A mobile robot's chassis is a 3 mm steel plate on four castors, with a large opening in its middle. This part stiffens the plate across the robot, just beyond one end of that opening, and 400 are needed a year. Measured from the robot's centre line, the plate offers three slots, 20.4 x 3.4 mm, at -170, 0 and 170 mm. Two lengthwise ribs, 3 mm thick and 40 mm high, cross it at 83.5 mm to either side; each is notched from below to a height of 15.4 mm. Castors stand 146 mm from the centre line, close beside this part, and one may push up with 900 N in an emergency stop.

The castor's push has to reach the lengthwise rib, 62.5 mm further in: 900 x 62.5 = 56 N m. I use a flat rib on edge, laser cut from 3 mm S355 and welded to the plate. It needs no bend, because the plate serves as its flange.

It is 380 mm long and 30 mm high. Two slots, open at the top from 15 mm up, let the notched lengthwise ribs drop over it. That leaves 15 mm of rib at the crossing. With a 40 mm strip of the plate the section modulus there is about 260 mm³, so the stress is some 215 MPa, against a yield of 355.

Three tabs, 20 mm wide and 2.5 mm deep, locate it in the plate without a jig and end short of the underside. The ends slope at 60 degrees, and the upper corners are rounded to 8 mm.

The model, in FreeCAD:

```python
"""Cross rib."""

import math

import FreeCAD as App
import Part
from FreeCAD import Vector

PLATE = 3.04
RIB_X = 82
CROSS_RIB_L = 380
CROSS_RIB_H = 30
RIB_LAP = 15
TAB_L, TAB_H, TAB_PLAY = 20, 2.5, 0.4
CROSS_TABS = (-170, 0, 170)


def grid(size, at=(0, 0)):
    """The two or four corners of a hole pattern."""
    return sorted({(at[0] + sx * size[0] / 2, at[1] + sy * size[1] / 2) for sx in (-1, 1) for sy in (-1, 1)})


def make_cross_rib():
    y = -PLATE / 2
    bottom = CROSS_RIB_L / 2
    top = bottom - CROSS_RIB_H / math.tan(math.radians(60))
    blank = Part.makePolygon([
        Vector(-bottom, y, 0),
        Vector(bottom, y, 0),
        Vector(top, y, CROSS_RIB_H),
        Vector(-top, y, CROSS_RIB_H),
        Vector(-bottom, y, 0),
    ])
    rib = Part.Face(blank).extrude(Vector(0, PLATE, 0))
    corners = [e for e in rib.Edges
               if e.BoundBox.ZMin > CROSS_RIB_H - 0.01 and e.BoundBox.YLength > PLATE / 2]
    rib = rib.makeFillet(8, corners)

    tabs = [Part.makeBox(TAB_L, PLATE, TAB_H, Vector(x - TAB_L / 2, y, -TAB_H)) for x in CROSS_TABS]
    rib = rib.multiFuse(tabs)

    slot_w = PLATE + TAB_PLAY
    for x, z in grid((2 * RIB_X + PLATE, 0), (0, RIB_LAP)):
        rib = rib.cut(Part.makeBox(slot_w, PLATE + 2, CROSS_RIB_H, Vector(x - slot_w / 2, y - 1, z)))
    return rib.removeSplitter()


result = make_cross_rib()
Part.show(result)
```
